Each side of a server cabinet is closed by a panel that comes off with only a key. The opening is 518 wide and 1,440 high, with stops 20 mm behind the outer face. Heights are from the opening's bottom edge, widths from its centre line.

The floor below has two slots, 201 x 3, centred at ±140 and 21.7 behind the face, to locate the panel's foot. Two sprung latches snap into openings 40 wide and 24.4 high at ±220, 1,132 up. Their noses, 14 high, shoot out sideways between 8.5 and 13.5 behind the face. A cam lock, 19 in diameter with flats 16 apart, sits on the centre line at 1,402. The panel is lifted by hand, so it should be light. Indoors, 4,000 a year.

The panel carries no load, so it is 1 mm DC01, about 6.4 kg. A rim folded 20 deep stiffens it and rests on the stops. At 514 x 1,435 it has 2 mm of play at each side and 5 mm above.

Two tabs, 200 wide, reach 9 mm below the bottom edge. They are stepped back to 21 to 22 behind the face, near the middle of the floor slots. They only locate the foot, so the panel must be held once it is unlatched.

The side rims have 16 x 6 slots for the latch noses, and the lock hole has flats that stop the lock turning. There are 24 louvres, 80 long, standing 4 mm out and opening downward.

A turret punch makes the holes and louvres, and a brake folds the rim and tabs. At 4,000 a year that avoids a die for a sheet this size.

The part in CadQuery (millimetres):

```python
"""Side panel. x upward, z inward from the face.

The origin is the face's centre, 717.5 above the opening's bottom edge. LATCH_Z, SIDE_LOCK_Z,
LOUVRE_Z and PANEL_Z are heights above the ground, which lies 146 below that edge.
"""

import cadquery as cq

BASE_H = 40
PANEL_T = 1
SEAM = 0.3  # gap at folded corners, which stay unwelded
CASTOR_H = 100
BAR_T = 6
BASE_Z = CASTOR_H + BAR_T
FRAME_Z = BASE_Z + BASE_H
PANEL_W, PANEL_H, PANEL_D = 514, 1435, 20
TAB_Y = 140
TAB_W = 200
TAB_L = 9
LOUVRE_L, LOUVRE_W, LOUVRE_H, LOUVRE_Z, LOUVRE_PITCH, LOUVRES = 80, 10, 4, 383, (16, 120), (8, 3)
PANEL_Z = FRAME_Z + PANEL_H / 2
LOCK_D = 19
LOCK_FLAT = 16
LOCK_PLAY = 0.2
SIDE_LOCK_Z = 1548
LATCH_Y, LATCH_Z, LATCH_CUT = 220, 1278, (40, 24.4)
NOSE_Z = 8.5
NOSE_SLOT = (16, 6)
NOSE_SLOT_Z = NOSE_Z - SEAM + NOSE_SLOT[1] / 2
UP = (True, True, False)


def folded(t, length, span, high):
    """A folded channel, long in x, with an inside radius of one thickness."""
    outer = cq.Workplane().box(length, span, high, centered=UP).edges("|X and <Z").fillet(2 * t)
    inner = (
        cq.Workplane(origin=(0, 0, t))
        .box(length, span - 2 * t, high, centered=UP)
        .edges("|X and <Z")
        .fillet(t)
    )
    return outer.cut(inner)


def pan(t, length, width, high):
    """A tray on z = 0, long in x, whose end walls close the corners."""
    ears = (
        cq.Workplane(origin=(0, 0, 2 * t))
        .rarray(length - t, 1, 2, 1)
        .box(t, width, high - 2 * t, centered=UP)
    )
    ends = folded(t, width - 4 * t, length, high).rotate((0, 0, 0), (0, 0, 1), 90).union(ears)
    reliefs = cq.Workplane().rarray(length, 1, 2, 1).box(4 * t, 2 * width, 4 * t)  # corner reliefs
    return folded(t, length - 2 * t - 2 * SEAM, width, high).cut(reliefs).union(ends)


def lock_hole(t, play=LOCK_PLAY):
    flats = cq.Workplane().box(LOCK_FLAT + play, 2 * LOCK_D, t, centered=UP)
    return cq.Workplane().circle((LOCK_D + play) / 2).extrude(t).intersect(flats)


t = PANEL_T

# a louvre, open downward
hood = (
    cq.Workplane("XZ")
    .polyline([(-LOUVRE_W / 2, 0), (-LOUVRE_W / 2, -LOUVRE_H), (LOUVRE_W / 2, 0)])
    .close()
    .extrude(LOUVRE_L / 2, both=True)
    .intersect(
        cq.Workplane("YZ")
        .polyline([
            (-LOUVRE_L / 2, 0),
            (-LOUVRE_L / 2 + LOUVRE_H, -LOUVRE_H),
            (LOUVRE_L / 2 - LOUVRE_H, -LOUVRE_H),
            (LOUVRE_L / 2, 0),
        ])
        .close()
        .extrude(LOUVRE_W, both=True)
    )
)
hoods = (
    cq.Workplane(origin=(LOUVRE_Z - PANEL_Z, 0, 0))
    .rarray(*LOUVRE_PITCH, *LOUVRES)
    .eachpoint(lambda loc: hood.val().moved(loc))
)

# a tab, folded downward from the inner edge of the bottom wall
tab = (
    cq.Workplane("XZ")
    .moveTo(-PANEL_H / 2, PANEL_D - t)
    .lineTo(-PANEL_H / 2, PANEL_D)
    .tangentArcPoint((-t, t), relative=True)
    .lineTo(-PANEL_H / 2 - TAB_L, PANEL_D + t)
    .lineTo(-PANEL_H / 2 - TAB_L, PANEL_D + 2 * t)
    .lineTo(-PANEL_H / 2 - t, PANEL_D + 2 * t)
    .tangentArcPoint((2 * t, -2 * t), relative=True)
    .lineTo(-PANEL_H / 2 + t, PANEL_D - t)
    .close()
    .extrude(TAB_W / 2, both=True)
)

latch_cuts = (
    cq.Workplane(origin=(LATCH_Z - PANEL_Z, 0, 0))
    .rarray(1, 2 * LATCH_Y, 1, 2)
    .box(LATCH_CUT[1], LATCH_CUT[0], t, centered=UP)
)
nose_slots = cq.Workplane(origin=(LATCH_Z - PANEL_Z, 0, NOSE_SLOT_Z)).box(
    NOSE_SLOT[0], 2 * PANEL_W, NOSE_SLOT[1]
)

result = (
    pan(t, PANEL_H, PANEL_W, PANEL_D)
    .union(tab.translate((0, TAB_Y, 0)))
    .union(tab.translate((0, -TAB_Y, 0)))
    .union(hoods)
    .cut(hoods.translate((0, 0, t)))
    .cut(lock_hole(t).translate((SIDE_LOCK_Z - PANEL_Z, 0, 0)))
    .cut(latch_cuts)
    .cut(nose_slots)
)
```
